- Finishes the outer end of a sealed joint drive on a child's walking aid. Each aid has four drives: 400 discs a year.
- Sits centred in a round recess in the drive's cap, 2 mm deep and 80 mm across at its floor, and is glued to that floor.
- Three M3 screws pass through disc and cap, equally spaced on a 42 mm circle. Their heads are 5.7 mm across, with an O-ring under each that needs a flat seat.
- No load beyond the screws' clamping.
- Furniture can brush the end of the drive, and it is wiped with disinfectant.

This is a flat disc with three holes, so it is laser cut from 1 mm 5052 sheet and tumbled to take off the burr.

The recess is 2 mm deep, so a 1 mm disc lies 1 mm below the cap's rim, and a flat surface that brushes past can't catch the disc's edge. The screw heads still stand 0.65 mm proud of the rim.

At 62 mm diameter it leaves a 9 mm ring of recess floor all round, and 7 mm of metal outside each screw head, so every O-ring seats on the flat. The holes are 3.4 mm, the usual clearance for M3.

The O-rings seal only the screw heads to the disc. The glue has to seal the disc to the cap, with an unbroken ring round each hole, or disinfectant creeps under the disc and down the screw holes into the drive.

CAD program (build123d, mm):

```python
"""Cap disc."""

from build123d import *

CLEAR = {2.5: 2.9, 3: 3.4, 4: 4.5, 5: 5.5, 6: 6.6, 8: 8.5, 12: 13}
DRIVER_PCD = 42
DISC_D = 62
MIN_Z, MAX_Z = (Align.CENTER, Align.CENTER, Align.MIN), (Align.CENTER, Align.CENTER, Align.MAX)


def ring(pcd, count, z=0, start=0):
    return [Pos(0, 0, z) * p for p in PolarLocations(pcd / 2, count, start)]


def drill(places, d, depth):
    """Holes that run from each place against its z axis."""
    with Locations(*places):
        Cylinder(d / 2, depth, align=MAX_Z, mode=Mode.SUBTRACT)


with BuildPart() as disc:
    Cylinder(DISC_D / 2, 1, align=MIN_Z)
    drill(ring(DRIVER_PCD, 3, 1, 60), CLEAR[3], 1)

result = disc.part
```
